- Holds the head of a manway bolt on the outside of a pressure cover, with no hole through the cover.
- Bolt: 3/4 in (19.05 mm) shank; square head up to 28.6 mm across and 13.3 mm high. It pulls straight away from the cover with 20 kN.
- The bolt is dropped in from above once the cover is in place, and must not turn while its nut is tightened to 75 N m.
- Stands on a flat part of the cover. Measured from the bolt's axis, a handle bar begins 27 mm to one side; on the other side the flat ends at 58 mm.
- Wet air, yearly opening. Two to a cover, 1,000 a year.

A bridge with an open-ended slot meets all of this: the head slides in under it and the shank stands up through the slot. I saw it from P355 flat bar, 41.3 x 50.8 x 25.4 mm. Channel and slot are both milled in one set-up.

The channel is 30 mm wide and 14 mm high, so the head slides freely but its 40 mm diagonal can't turn. The slot is 22 mm wide and opens upward. Its round end stops the shank at the lug's middle, and gravity keeps the bolt there.

The legs are the thinnest part, 5.6 mm each: 20,000 / (2 × 5.6 × 50.8) = 35 MPa. The bridge is 11.4 mm thick, and the head bears on about 313 mm² of it, at 64 MPa. Both are far below the 345 MPa yield of bar this thick; the bending in bridge and legs is still to be tested.

The handle side keeps 6 mm clear, so the lug's long sides are welded before the handle goes on.

The part in FreeCAD (millimetres):

```python
"""Bolt lug. The bolt's head slides down between its legs, which keep it from turning.

It stands on the cover at z = 0, with the bolt's axis along z; y points up once the cover is in place.
"""

import FreeCAD as App
import Part
from FreeCAD import Vector

IN = 25.4
LUG_W, LUG_L, LUG_H, LUG_WEB, LUG_CHANNEL, LUG_SLOT = 1.625 * IN, 2 * IN, IN, 11.4, 30, 22

lug = Part.makeBox(LUG_W, LUG_L, LUG_H, Vector(-LUG_W / 2, -LUG_L / 2, 0))
channel = Part.makeBox(LUG_CHANNEL, LUG_L, LUG_H - LUG_WEB, Vector(-LUG_CHANNEL / 2, -LUG_L / 2, 0))
lug = lug.cut(channel)

r = LUG_SLOT / 2
end = Part.Arc(Vector(-r, 0, 0), Vector(0, -r, 0), Vector(r, 0, 0)).toShape()
sides = Part.makePolygon([Vector(r, 0, 0), Vector(r, LUG_L, 0), Vector(-r, LUG_L, 0), Vector(-r, 0, 0)])
slot = Part.Face(Part.Wire([end] + sides.Edges)).extrude(Vector(0, 0, LUG_H))
lug = lug.cut(slot).removeSplitter()

result = lug
Part.show(result)
```
